An inner water tank sits in a larger outer one, and both are hollow plastic mouldings that vary by a millimetre or two. Two of these pieces tie the inner tank's underside to the outer tank's upright front face.

Datum: the corner where the two faces meet; the piece lies in front of one and under the other.

- Inner tank: M6 brass insert, 10 mm across, in its underside, 30 mm ahead of the corner.
- Outer tank: a like insert in its front face, 30 mm below the corner.
- Each screw has an 18 mm washer.
- Allow 2 mm of setting each way, both in height and fore and aft.
- Load on each piece: 225 N lifting the inner tank and 60 N forward.
- The screws' clamping force must not rest on plastic.
- Damp surroundings.
- 600 a year.

Two faces at a right angle call for an angle piece. It is laser cut from 4 mm S235, 30 mm wide, bent once with two 45 mm legs, and then zinc plated, 12 µm thick and passivated, against the damp.

Each leg has a slot, 10.6 × 6.6 mm, running away from the corner. An M6 screw can shift 2 mm each way in it, so one leg sets the tank fore and aft and the other in height. The slot is narrower than the 10 mm brass insert. The piece therefore bears on brass at both sides, and not on the tank's wall, which would creep.

A powder coat would be a plastic too: a film of about 0.08 mm on each face, which creeps under the screws and lets them slacken. Only friction holds the lift along the upright slot, and 225 N at a friction of 0.15 takes 1.5 kN of clamping force. The piece is therefore zinc plated, so that metal bears on metal under the washers and on the inserts.

The lift bends the piece: 225 N at 28 mm from the middle of the upright leg is 6.3 N m. The weakest section is beside the lower slot, where 23.4 mm of width is left. There the stress is about 100 MPa, less than half of the yield strength.

The model, in FreeCAD:

```python
"""Tank bracket. Zinc plated: a powder coat would creep under its screws."""

import FreeCAD as App
import Part
from FreeCAD import Vector

TANK_BRACKET = (45, 30, 4)
TANK_BOLT = 30
TANK_SLOT = (10.6, 6.6, 3.2)


def bend(shape, corner, r):
    """Rounds the edge whose middle is at that corner."""
    edges = [e for e in shape.Edges if e.CenterOfMass.distanceToPoint(corner) < 1e-4]
    return shape.makeFillet(r, edges)


leg, w, t = TANK_BRACKET
p = Part.makeBox(leg, w, leg, Vector(-leg, -w / 2, -leg))
p = p.cut(Part.makeBox(leg, w, leg, Vector(-leg - t, -w / 2, -leg - t)))
p = bend(p, Vector(0, 0, 0), 2 * t)
p = bend(p, Vector(-t, 0, -t), t)

length, width, r = TANK_SLOT
slot = Part.makeBox(length, width, t, Vector(-TANK_BOLT - length / 2, -width / 2, -t))
slot = slot.makeFillet(r, [e for e in slot.Edges if abs(e.BoundBox.ZLength - t) < 1e-3])
p = p.cut(slot)
p = p.cut(slot.mirror(Vector(0, 0, 0), Vector(1, 0, -1)))

result = p
Part.show(result)
```
